A robot's pedestal needs a top that joins its wall to the thick round disc on which the robot stands. The wall below is a sixteen-sided ring, 12.7 mm thick and 736 mm across its outer flats; eight tabs, each 60 wide and 20 high, rise from it every 45°, centred 361.6 mm from the middle, the first on the x axis, and are to be welded from above. The disc, 546 mm in diameter over three short lands that are dressed to fit the plate's opening, and set back 1 mm between them as a root gap for the weld, lies in the middle, flush with the plate's upper face and welded all round, and brings in an overturning moment of 30 kN m and a twist of 8.5 kN m; 400 a year, painted after welding.

The moment has to cross from the disc's edge to the wall, a gap of 82 mm. At the disc's edge it amounts to 30 × 10⁶ / (π × 273²) = 128 N per mm. Taken as a cantilever, 25.4 mm of plate then sees about 100 MPa, while half the thickness would see four times that and pass the yield of S355.

The outline is plasma cut, 820 × 780 mm with its corners taken off at 130, so the wall's outer seam has a ledge on every side. The eight slots are milled, 15.9 mm wide for tabs of 12.7, which lets a bent wall find its place. The tabs end 5.4 mm below the upper face, and that pocket takes the plug weld. Ten plain holes of 20 and 22 mm are drilled near the rim.

CAD program (build123d, mm):

```python
"""Top plate."""

from typing import NamedTuple
from build123d import *

UP, DOWN, FAR, NEAR, REAR, FRONT = (Vector(v) for v in ((0, 0, 1), (0, 0, -1), (0, 1, 0), (0, -1, 0), (1, 0, 0), (-1, 0, 0)))
PITCH = {3: 0.5, 4: 0.7, 5: 0.8, 6: 1, 8: 1.25, 10: 1.5, 12: 1.75, 16: 2, 20: 2.5, 24: 3, 32: 1.5}  # M32 is a gland thread


class Holes(NamedTuple):
    """Holes that open toward `out`. kind: "plain", "tap", "ream" or "face", which is the counterbore alone; sink: diameter and depth of a counterbore; fine: a fine pitch; reach: how far it is drilled on."""
    spots: list
    out: Vector
    d: float
    depth: float
    kind: str = "plain"
    sink: tuple = (0, 0)
    fine: float = 0
    reach: float = 0

    @property
    def pitch(self):
        return self.fine or PITCH.get(self.d, 0)

    @property
    def core(self):
        return round(self.d - self.pitch + 0.001, 1) if self.kind == "tap" else self.d

    @property
    def drilled(self):
        return self.reach or self.depth + (3 * self.pitch if self.kind == "tap" else 1)

    def seats(self, lift=0):
        """Where a screw's head bears."""
        return [square_to(p + self.out * (lift - self.sink[1]), self.out).location for p in self.spots]


def square_to(at, out, x=None):
    return Plane(origin=at, x_dir=x or (FAR if abs(Vector(out).X) > 0.9 else REAR - Vector(out) * Vector(out).X), z_dir=out)


def level(points, z):
    return [Vector(x, y, z) for x, y in points]


def corners(x, y, about=(0, 0)):
    return [(about[0] + i * x, about[1] + k * y) for i, k in ((1, 1), (-1, 1), (-1, -1), (1, -1))]


PLATE = 25.4
WALL_T = 12.7
WALL_APOTHEM = 368
SIDES = 16
TOP_X = 820
TOP_Y = 780
TOP_CORNER = 130
TAB_W = 60
SLOT_W, TAB_SLOTS = 15.875, [Rot(0, 0, 720 * k / SIDES) * Pos(WALL_APOTHEM - WALL_T / 2, 0) for k in range(SIDES // 2)]
SEAT_D = 546
TOP_HOLES = [Holes(level(corners(355, 240) + corners(255, 335), PLATE), UP, 22, PLATE), Holes(level([(-300, -290), (300, 290)], PLATE), UP, 20, PLATE)]


def outline(points, plane=Plane.XY, radius=0):
    """A closed sketch through points; a third number rounds that corner."""
    with BuildSketch() as sketch:
        with BuildLine():
            Polyline([p[:2] for p in points], close=True)
        make_face()
        for p in points:
            if r := p[2] if len(p) > 2 else radius:
                fillet(sketch.vertices().sort_by_distance((*p[:2], 0))[0], r)
    return plane * sketch.sketch


def round_body(points, plane=Plane.XY):
    """A half section of (radius, height) turned about the plane's normal."""
    with BuildPart() as part:
        revolve(outline(points, Plane.XZ), axis=Axis.Z)
    return plane * part.part


def hole_cutters(holes):
    r, core, (sink, sunk) = holes.d / 2, holes.core / 2, holes.sink
    mouth = [(0, 0.5), (sink / 2, 0.5), (sink / 2, -sunk)] if sink else [(0, 0.5)]
    thread = [(r, -holes.depth), (core, -holes.depth)] if holes.kind == "tap" else []
    bore = [(0, -sunk)] if holes.kind == "face" else [(r, -sunk if sink else 0.5), *thread, (core, -holes.drilled), (0, -holes.drilled - 0.6 * core)]
    cutter = round_body(mouth + bore)
    return [square_to(p, holes.out) * cutter for p in holes.spots]


def drill(*patterns):
    if patterns:
        add([cutter for holes in patterns for cutter in hole_cutters(holes)], mode=Mode.SUBTRACT)


def top_plate_outline():
    with BuildSketch() as flat:
        Rectangle(TOP_X, TOP_Y)
        chamfer(flat.vertices(), TOP_CORNER)
        Circle(SEAT_D / 2, mode=Mode.SUBTRACT)
    return flat.sketch


with BuildPart() as plate:
    extrude(top_plate_outline(), amount=PLATE)
    with BuildSketch(), Locations(*TAB_SLOTS):
        SlotCenterToCenter(TAB_W, SLOT_W, rotation=90)  # plug welds
    extrude(amount=PLATE, mode=Mode.SUBTRACT)
    drill(*TOP_HOLES)

result = plate.part
```
